Under a knee damper's oil reservoir, a coil spring pushes a floating piston up against the oil, and something must hold the spring's lower end. The datum is the damper block's lower face. Above it the block has an M24x1 thread, 7.5 mm deep. The spring is 20 mm outside, of 2.6 mm wire, and must stand 1 mm below the datum; it pushes with 203 to 316 N. The space round it is dry, and its air must come and go as the piston moves 6.4 mm. As the damper swings, the frame below leaves room for 5 mm under the face and 29 mm across. The closure is fitted against the spring's force after the oil has been filled in. Each damper takes one, so 1,500 a year.

With 316 N at most, strength isn't the question; space is. The plug is turned from 6061-T6.

It is a cup with a thread outside. The 20.5 mm hollow centres the spring and lets it sink 1 mm below the block's face, where a 2 mm floor carries it. A 28 mm flange stops against the face, so the spring's length, and with it the oil pressure, doesn't depend on how hard the fitter tightens. The flange is 3 mm thick, inside the 5 mm available.

Between the thread's relief and the hollow about 1 mm of wall remains, which is plenty for this force.

An 8 mm hexagon goes right through the floor. It takes a common key, and it lets the dry side breathe. The spring rests outside it, on a ring from 14.8 to 20 mm.

A plain key can turn the plug but not push it, because it slides on through the floor. Where the thread catches, 6 mm short of home, the spring already pushes with about 100 N. So the fitter's key needs a collar fixed 3 mm from its tip, which bears on the plug's outer face; with that, one hand can push and turn at once.

The model, in CadQuery:

```python
"""Spring plug."""

import math
import cadquery as cq

LEAD_IN = 0.4
KEY_PLAY = 0.02                     # across the flats of a hexagon socket
BLOCK_END = -15
TANK_THREAD, TANK_PITCH, TANK_THREAD_L = 24, 1, 6
SPRING_FLOOR, SPRING_CUP, SPRING_PLUG_HEAD, SPRING_PLUG_KEY = -16, 20.5, (28, 3), 8


def stud(d, pitch, z0, z1):
    """Half section of a male thread from its shoulder z0 to its tip z1, with relief and chamfer."""
    way, root = math.copysign(1, z1 - z0), d / 2 - 0.7 * pitch
    return [(root, z0), (root, z0 + way * 1.6 * pitch), (d / 2, z0 + way * 1.6 * pitch), (d / 2, z1 - way * 0.7 * pitch), (root, z1)]


def spring_plug_blank():
    (head, height), cup, floor = SPRING_PLUG_HEAD, SPRING_CUP / 2, SPRING_FLOOR - BLOCK_END
    return (
        cq.Workplane("XZ")
        .polyline([(0, -height), (head / 2 - LEAD_IN, -height), (head / 2, LEAD_IN - height), (head / 2, 0),
                   *stud(TANK_THREAD, TANK_PITCH, 0, TANK_THREAD_L), (cup, TANK_THREAD_L), (cup, floor), (0, floor)])
        .close()
        .revolve(360, (0, 0, 0), (0, 1, 0))
    )


socket = (
    cq.Workplane("XY")
    .polygon(6, (SPRING_PLUG_KEY + KEY_PLAY) / math.cos(math.pi / 6))
    .extrude(-SPRING_PLUG_HEAD[1])
)

result = spring_plug_blank().cut(socket)
```
